- **What it does:** closes a centrifuge rotor's bowl so that a leak stays inside. A captive knob draws it down without turning it.
- **Datum:** top of the rotor's central post; heights in mm.
- **Post:** 35.5 across, top edge rounded 1.5. It stops and centres the lid; a 35 x 2 O-ring seals on its side.
- **Rim seal:** 3.5 high, in a groove 125.2 to 133.6 across with its floor at -10. Wants 15 to 20% squeeze, about 260 N.
- **Knob:** 27 stem through the middle, ending at -8.35. Its 36 washer bears at +4.85; a 30 retaining ring on the stem lifts the lid from -0.1.
- **Tube caps:** reach -2.9, between radii 44 and 58.
- **On the bench:** the stem's thread must not touch.
- **Speed:** 26,000 rpm, proved at 31,200.
- **Care:** 121 °C steam, ethanol.
- **Number:** 600 a year.

The post is the stop, so one length sets the seal: the shoulder sits 7.15 mm above the rim's face. That leaves 2.85 mm for the 3.5 mm ring; with an estimated 0.05 mm of flex, the squeeze is 17%.

Shoulder, pilot and rim are turned in one chucking to keep that length and their centring true. The pilot is 35.57 mm, which leaves 0.03 mm of play after anodising. Below it, a 38.8 mm groove squeezes the O-ring by about 17%.

7075-T6 suits the speed: a free ring at the lid's edge would carry 2,810 × (2,723 × 0.0667)² ≈ 93 MPa. The underside is milled hollow to a 3.5 mm plate, stiff against the seal's push and 2.6 mm clear of the caps.

The hub reaches 2 mm below the rim. It finds the post first, and on the bench it holds the stem's thread 0.8 mm off the table.

CAD program (OpenSCAD, mm):

```openscad
// Lid. z = 0 is the rim's face, which presses the rim seal; the top of the post, the brief's datum, is at z = 7.15.

$fn = 192;

edge = 0.3;
lead_in = 0.5;
collar_bore = 133.6;
groove_w = 4.2;
post_d = 35.5;
groove_d = collar_bore - 2 * groove_w;

lid_d = 133.3;
lid_h = 11;
lid_round = 3;
dish = 4;
boss_d = 42;
boss_h = 12;
boss_root = 3;
boss_round = 0.6;
lid_wall = 3.5;
hollow_round = 1.5;
flat_d = 110;
skirt_play = 0.3;
lid_hub_d = 44;
lid_bore = 27.4;     // the stem turns clear of the bore
hub_drop = 2;        // the hub finds the post first, and guards the stem's thread on the bench
hub_play = 0.2;
pilot_play = 0.07;   // 0.03 after anodising: this land above the post seal centres the lid
shoulder_h = 7.15;   // lands on the post with the rim seal squeezed by 17%, after the lid's 0.05 of flex
gland_d = 38.8;      // squeezes the post seal by 17%
gland_w = 2.65;
gland_z = 2;
lid_hub_bore = post_d + hub_play;
lid_pilot = post_d + pilot_play;
lid_skirt_bore = groove_d + skirt_play;

// Height of the lid's dished top at a radius.
function dish_z(r) = lid_h - (lid_d / 2 - lid_round - r) * tan(dish);

// Corners are [r, z] or, where rounded, [r, z, radius].
lid_rim = [[lid_d / 2 - edge, 0], [lid_d / 2, edge]];
lid_top = [
    [lid_d / 2, dish_z(lid_d / 2), lid_round],
    [boss_d / 2, dish_z(boss_d / 2), boss_root],
    [boss_d / 2, boss_h, boss_round]
];
lid_hub = [
    [lid_bore / 2, boss_h],
    [lid_bore / 2, shoulder_h],
    [lid_pilot / 2, shoulder_h],
    [lid_pilot / 2, gland_z],
    [lid_hub_bore / 2, gland_z],
    [lid_hub_bore / 2, 2 * lead_in - hub_drop],
    [lid_hub_bore / 2 + lead_in, -hub_drop]
];
lid_hollow = [
    [lid_hub_d / 2 - edge, -hub_drop],
    [lid_hub_d / 2, edge - hub_drop],
    [lid_hub_d / 2, dish_z(lid_hub_d / 2) - lid_wall, hollow_round],
    [flat_d / 2, dish_z(flat_d / 2) - lid_wall],
    [lid_skirt_bore / 2, dish_z(flat_d / 2) - lid_wall, hollow_round],
    [lid_skirt_bore / 2, edge],
    [lid_skirt_bore / 2 + edge, 0]
];

function xy(p) = [p[0], p[1]];
function unit(v) = v / norm(v);

// Points of the arc that rounds corner p between its neighbours a and b.
function arc(a, p, b, radius) =
    let (
        u = unit(a - p),
        v = unit(b - p),
        half = acos(u * v) / 2,
        centre = p + unit(u + v) * radius / sin(half),
        start = p + u * radius / tan(half) - centre,
        from = atan2(start[1], start[0]),
        turn = sign(u[1] * v[0] - u[0] * v[1]) * (180 - 2 * half),
        steps = ceil($fn * abs(turn) / 360)
    )
    [for (i = [0 : steps])
        centre + radius * [cos(from + turn * i / steps), sin(from + turn * i / steps)]];

// A closed profile to revolve about z.
module half_section(corners) {
    n = len(corners);
    polygon([
        for (i = [0 : n - 1])
            let (p = corners[i])
            each len(p) == 3
                ? arc(xy(corners[(i + n - 1) % n]), xy(p), xy(corners[(i + 1) % n]), p[2])
                : [p]
    ]);
}

module lid() {
    rotate_extrude()
        difference() {
            half_section(concat(lid_rim, lid_top, lid_hub, lid_hollow));
            translate([0, gland_z])
                square([gland_d / 2, gland_w]);
        }
}

lid();
```
